A hot knife cuts film discs over a hardened ring, and this plate holds that ring on four posts.

Take the tool axis at the level of the posts' shoulders as datum, x right, y to the rear.

- Posts: 22 mm diameter at (±116, ±52), each with a 12 × 3 mm spigot and an M6 thread on top.
- Ring: 109.94 mm across, top face at z = 18, 10 mm thick. Its outer rim is upright for 7.5 mm, then slopes inward to the top. Four M4 screws sit on a 39 mm radius, at 0, 90, 180 and 270°. The ring's lower opening is 54.5 mm.
- The film slides across the plate onto the ring and must not catch.
- Discs fall straight through.
- Chute below: M4 screws at (63.0, 44.5) and (68.6, −35.3).
- Column behind: 52 mm wide, centred on x = 0, front face at y = 75. It rises past the plate.
- Load: 483 N down on the ring.
- Thirty a year.

The ring's height puts its seat 8 mm above the posts' shoulders. I make the plate 16 mm thick, so the seat is 8 mm deep and the ring's slope starts 0.5 mm below the surface. The film then meets a ramp and no step.

The seat is bored to 110 mm and centres the ring with 0.06 mm of play. A 56 mm window below clears the ring's 54.5 mm opening.

As a beam over 232 mm, the plate sees 483 × 232 / 4 = 28 Nm. Beside the seat, two strips with 34 mm of full thickness in all carry this at 19 MPa, so 6061 is strong enough. It is milled on both sides.

At 270 × 144 mm there is about 20 mm of metal outside each post's centre, and the rear edge stays 3 mm clear of the column. Post screws are sunk 6.5 mm from above, which leaves 6 mm over the spigot seats and keeps the top clear for film.

The part in build123d (millimetres):

```python
"""Die plate."""

import math
from collections import namedtuple
from build123d import *

Holes = namedtuple("Holes", "kind face at d depth pitch along", defaults=(0, None, None))
WAYS = {"+X": (1, 0, 0), "-X": (-1, 0, 0), "+Y": (0, 1, 0), "-Y": (0, -1, 0), "+Z": (0, 0, 1), "-Z": (0, 0, -1)}
COARSE = {3: 0.5, 4: 0.7, 5: 0.8, 6: 1, 8: 1.25}
CLEAR = {3: 3.4, 4: 4.5, 5: 5.5, 6: 6.6, 8: 9}
LEAD_IN = 0.4
DRILL_POINT = 0.3
DOWEL_SLOT_L = 6  # length of a dowel slot; this plate has none
EDGE_BREAK, CORNER_R = 0.4, 1  # rims and corners of the milled blocks
UP, DOWN = (Align.CENTER, Align.CENTER, Align.MIN), (Align.CENTER, Align.CENTER, Align.MAX)


def corners(a, b):
    return [(-a, -b), (a, -b), (a, b), (-a, b)]


def circle_of(radius, start, count=4):
    turns = [math.radians(start + 360 * k / count) for k in range(count)]
    return [(radius * math.cos(turn), radius * math.sin(turn)) for turn in turns]


def mouths(holes):
    way, level = holes.face
    k = "XYZ".index(way[1])
    return [Vector(*p[:k], level, *p[k:]) for p in holes.at]


def seats(holes, sink=0):
    """A place in each hole, so far below its mouth, with z pointing out of the face."""
    out = Vector(WAYS[holes.face[0]])
    return [Plane(p - out * sink, z_dir=out).location for p in mouths(holes)]


def pitch_of(holes):
    return holes.pitch or COARSE[holes.d]


def pilot(holes):
    """Diameter and full depth of the drill that goes before tap or reamer."""
    if holes.kind.startswith("tap"):
        return round(holes.d - pitch_of(holes) + 0.01, 1), holes.depth + 2.5 * pitch_of(holes)
    if holes.kind.startswith("ream"):
        return round(holes.d - (0.1 if holes.d < 6 else 0.2), 1), holes.depth + 1
    return holes.d, holes.depth


def slot_outline(slot, wider=0):
    with BuildSketch(Plane(mouths(slot)[0], x_dir=WAYS[slot.along], z_dir=WAYS[slot.face[0]])) as outline:
        SlotOverall(DOWEL_SLOT_L + 2 * wider, slot.d + 2 * wider)
    return outline.sketch


def drill(*patterns):
    """Cuts hole patterns into the part that is being built."""
    for holes in patterns:
        if holes.kind == "slot":
            extrude(slot_outline(holes), -holes.depth, mode=Mode.SUBTRACT)
            extrude(slot_outline(holes, LEAD_IN), -LEAD_IN, taper=45, mode=Mode.SUBTRACT)
            continue
        with Locations(*seats(holes)):
            if holes.kind == "countersink":
                Cone(holes.d / 8, holes.d / 2, 3 * holes.d / 8, align=DOWN, mode=Mode.SUBTRACT)
            else:
                Cylinder(holes.d / 2, holes.depth, align=DOWN, mode=Mode.SUBTRACT)
            if holes.kind in ("ream", "ream through", "seat", "chamfered counterbore"):
                Cone(holes.d / 2, holes.d / 2 + LEAD_IN, LEAD_IN, align=DOWN, mode=Mode.SUBTRACT)
        if holes.kind in ("tap", "ream", "blind"):
            d, depth = pilot(holes)
            with Locations(*seats(holes, depth)):
                Cylinder(d / 2, depth, align=UP, mode=Mode.SUBTRACT)
                Cone(0, d / 2, DRILL_POINT * d, align=DOWN, mode=Mode.SUBTRACT)


def break_edges(blank, axis):
    """Rounds a block's four corners along the axis, and chamfers its two rims."""
    fillet(blank.edges().filter_by(axis), CORNER_R)
    chamfer(blank.faces().filter_by(axis).edges(), EDGE_BREAK)


RAIL = 25
BASE_W = 400
BASE_T = 22
BASE_TOP = RAIL + BASE_T
POST_H = 60
SPIGOT_D = 12
SPIGOT_H = 3
POST_AT = corners(116, 52)
TABLE_W, TABLE_D, TABLE_T, TABLE_Z = 270, 144, 16, BASE_TOP + POST_H
PUNCH_D, PUNCH_GAP = 50, 0.75
DIE_D = 110
DIE_SUNK = 8
DIE_BORE = PUNCH_D + 2 * PUNCH_GAP
DIE_AT = circle_of(39, 0)
CHUTE_T = 1.21
CHUTE_W = 62
CHUTE_BACK = 32
CHUTE_SLOPE = 12
CHUTE_SKEW = 4
CHUTE_RUN = CHUTE_BACK + BASE_W / 2 / math.cos(math.radians(CHUTE_SKEW)) + CHUTE_W / 2 * math.tan(math.radians(CHUTE_SKEW))  # to where it lies on the base plate's edge
CHUTE_Z = BASE_TOP + CHUTE_RUN * math.tan(math.radians(CHUTE_SLOPE))
CHUTE = Rot(Z=CHUTE_SKEW) * Pos(-CHUTE_BACK, 0, CHUTE_Z)  # underside of the floor at its upper end
EAR_X = 80
EAR_L = 36
EAR_TOP = TABLE_Z - CHUTE_Z
EAR_Y = CHUTE_W / 2 + 9
EAR_HOLES = Holes("through", ("-Z", EAR_TOP - CHUTE_T), [(EAR_X + EAR_L / 2, s * EAR_Y) for s in (-1, 1)], CLEAR[4], CHUTE_T)
TABLE_HEADS = Holes("chamfered counterbore", ("+Z", TABLE_T), POST_AT, 11, 6.5)
TABLE_HOLES = [
    TABLE_HEADS, Holes("through", ("+Z", TABLE_T), POST_AT, CLEAR[6], TABLE_T),
    Holes("seat", ("+Z", TABLE_T), [(0, 0)], DIE_D, DIE_SUNK),
    Holes("window", ("+Z", TABLE_T - DIE_SUNK), [(0, 0)], DIE_BORE + 4.5, TABLE_T - DIE_SUNK),
    Holes("tap through", ("+Z", TABLE_T - DIE_SUNK), DIE_AT, 4, TABLE_T - DIE_SUNK),
    Holes("seat", ("-Z", 0), POST_AT, SPIGOT_D, SPIGOT_H + 0.5),
    Holes("tap", ("-Z", 0), [tuple((CHUTE * Pos(p)).position)[:2] for p in EAR_HOLES.at], 4, 9)]

with BuildPart() as plate:
    Box(TABLE_W, TABLE_D, TABLE_T, align=UP)
    break_edges(plate, Axis.Z)
    drill(*TABLE_HOLES)

result = plate.part
```
